Four short posts carry a field rover's sensor deck above its body; eight a year. Each bears about 50 N at rest and three times that in a bump, outdoors in dust.

With the datum at the centre of the post's foot, z up and y along the rover:
- Below is a 5 mm shelf with its top at z = 0. It has two 5.5 mm holes at y = ±10, reached only from underneath.
- Above is a deck rail, 20 mm wide and running along y, with its underside at z = 30.
- Front and rear, an angle bracket with 28 mm legs, 18 mm wide, fits in the corner under the rail, at y = ±20. Its 4.5 mm hole is 18 mm below the rail.

The deck must come off and go back on without new holes.

Strength is no issue here: 150 N on a stub 30 mm long. What matters is fixing it on three sides with little machining. A piece of 20 × 40 slotted aluminium profile, sawn to 30 mm, does that.

Its long side lies along the rail, so its two cores fall at y = ±10, right over the shelf's holes. Their 4.2 mm bores are the tapping size for M5, and I thread them 14 mm deep from the foot only. An M5 × 16 screw through the 5 mm shelf then has 11 mm of thread.

The narrow faces stand at y = ±20, where the brackets rest, and each has a slot down its middle. A nut slides to the bracket's hole, so nothing is drilled across the post. The 28 mm bracket leg fits with 2 mm to spare.

The part in FreeCAD (millimetres):

```python
"""Deck post, its foot at z = 0. Its long side is drawn along x, which is the brief's y."""

import FreeCAD as App
import Part
from FreeCAD import Vector

Z = Vector(0, 0, 1)

BODY_TOP = 425
SHELF_T = 5
CELL, CORE_D, LIP, SLOT_DEPTH = 20, 4.2, 1.8, 6
SLOT_HALF = [(3.1, 0), (3.1, LIP), (5.5, LIP), (5.5, 3.4), (2.9, SLOT_DEPTH)]  # half width, depth
DECK_TOP = 500


def cell_centres(cells):
    return [(k - (cells - 1) / 2) * CELL for k in range(cells)]


def profile_outline(cells):
    """Corners of the slotted section, its long side along x."""
    slot, points = [(-w, d) for w, d in SLOT_HALF] + SLOT_HALF[::-1], []
    for quarter, (across, deep) in enumerate([(cells, 1), (1, cells)] * 2):
        side = [(0.8 - across * CELL / 2, 0), *[(c + w, d) for c in cell_centres(across) for w, d in slot], (across * CELL / 2 - 0.8, 0)]
        turn = App.Rotation(Z, 90 * quarter)
        points += [turn.multVec(Vector(x, d - deep * CELL / 2, 0)) for x, d in side]
    return [(round(p.x, 2), round(p.y, 2)) for p in points]


def profile_voids(cells):
    half = [(2.8, LIP - CELL / 2), (2.8, -6.1), (6, -2.9), (6, 2.9), (2.8, 6.1), (2.8, CELL / 2 - LIP)]
    return [half + [(-x, -y) for x, y in half]] * (cells - 1)


def prism(points, length):
    corners = [Vector(x, y, 0) for x, y in points]
    return Part.Face(Part.makePolygon(corners + corners[:1])).extrude(Z * length)


cells, length = 2, DECK_TOP - 2 * CELL - BODY_TOP - SHELF_T

bar = prism(profile_outline(cells), length)
for void in profile_voids(cells):
    bar = bar.cut(prism(void, length))
for x in cell_centres(cells):
    bar = bar.cut(Part.makeCylinder(CORE_D / 2, length, Vector(x, 0, 0)))
    bar = bar.cut(Part.makeCylinder(5 / 2, 14, Vector(x, 0, 0)))  # tapped from the foot

result = bar
Part.show(result)
```
